We're after the piece that joins a gripper to its rotating wrist spindle and holds the grip motor. One each on 40 robots a year.

Zero is the spindle's front face, forward positive. The spindle has a 37 mm bore and four M4 threads on a 47 mm circle. A fixed cover ends at 6 mm; its lip seal, from 1 to 6 mm, needs a 55 mm running surface. The gripper body starts at 15 mm and is 138 × 54 mm. Four M5 × 90 screws come back through its 82 mm length at ±58 and ±13 mm. Its worm's bearing, 32 mm outside, lies flush with its rear face and must be kept in. The 36 mm motor (pilot 20, four M3 on 28) points forward with its face at 7 mm, its body inside the spindle. Loads: 11 kg held 187 mm ahead, and 30 N m of roll. Wet, dirty work.

Flange, seal surface and motor seat must share one axis, so I mill them as one piece of 6061 and anodise it.

The flange is 138 × 58 mm and 8 mm thick, which fills the space from the motor's face to the gripper body and leaves 1 mm to the fixed cover. The four M5 screws get 8 mm of thread in it. Its 20 mm pilot hole is smaller than the 32 mm bearing, so the flange also keeps that ring in. A plain 20 mm hole could rub on the bearing's turning inner ring, though, which is about 20.5 mm outside, so the front of the hole is opened to 22 mm, 0.5 mm deep. That cuts 0.4 mm into the rims of the four M3 countersinks; below that, their heads still bear all round.

Behind it, a 55 mm collar 7 mm long reaches the spindle and gives the seal its surface. It is bored to 37 mm for the motor. Its wall is 9 mm, and the M4 screws run through the middle of it. A sharp rear edge would cut the seal's lip on the way in through the cover, so that edge has a smooth 1 mm radius; the seal's surface only starts at 1 mm.

All screws for motor and spindle are countersunk from the front, because the gripper body lies flat there. It doesn't quite cover the upper and lower M4: their countersinks reach 23.5 + 4.5 = 28 mm from the axis, 1 mm past its edge, and their holes lead in behind the seal. So I have all four M4 screws set with sealant under their heads, which shuts that way to water. The held load makes 11 × 9.81 × 0.187 = 20 N m, or 20 / 0.047 = 430 N on the uppermost M4.

The model, in CadQuery:

```python
"""Gripper back.

x runs backward: the spindle's front face, which is zero in the brief, lies at x = -83, and forward is -x.
"""

import cadquery as cq

CLEAR = {3: 3.4, 4: 4.5, 5: 5.5, 6: 6.6, 8: 9, 10: 11}  # ISO 273
SUNK_HEAD = 2.24  # ISO 10642: head over thread
MOTOR_PLATE = (70, 40, 8)
MOTORS = {"42": (42, 131, 50, 25, 32, 4), "36": (36, 100, 40, 20, 28, 3)}  # body, length, gearbox, pilot, circle, screw
SPINDLE_FRONT = -83
SPINDLE_PCD = 47
ROLL_SEAL = (55, 63, 5)
SEAL_LEAD = 1  # smooth radius that leads the collar through the seal's lip
BEARING_RELIEF = (22, 0.5)  # keeps the flange off the worm bearing's turning inner ring: diameter, depth
PALM_X = (-180, -98)
PALM_Y = 69
PALM_Z = 27

GRIP_MOTOR_X = PALM_X[1] + MOTOR_PLATE[2]

d, *_, pilot, pcd, m = MOTORS["36"]

# plate and collar
back = (
    cq.Workplane("YZ", origin=(PALM_X[1], 0, 0))
    .rect(2 * PALM_Y, 2 * (PALM_Z + 2))
    .extrude(MOTOR_PLATE[2])
    .edges("|X")
    .fillet(4)
    .faces(">X")
    .workplane()
    .circle(ROLL_SEAL[0] / 2)
    .extrude(SPINDLE_FRONT - GRIP_MOTOR_X)
    .faces(">X")
    .edges()
    .fillet(SEAL_LEAD)
)

# motor's seat, pilot and bearing relief
back = (
    back.faces(">X")
    .workplane()
    .hole(d + 1, SPINDLE_FRONT - GRIP_MOTOR_X)
    .faces("<X")
    .workplane()
    .hole(pilot)
    .faces("<X")
    .workplane()
    .hole(*BEARING_RELIEF)
)

# screws
back = (
    back.faces("<X")
    .workplane()
    .polarArray(pcd / 2, 45, 360, 4)
    .cskHole(CLEAR[m], SUNK_HEAD * m, 90)
    .faces("<X")
    .workplane()
    .polarArray(SPINDLE_PCD / 2, 0, 360, 4)
    .cskHole(CLEAR[4], SUNK_HEAD * 4, 90)  # these screws get sealant under their heads
    .faces("<X")
    .workplane()
    .rarray(2 * 58, 2 * 13, 2, 2)
    .hole(5)
)

result = back
```
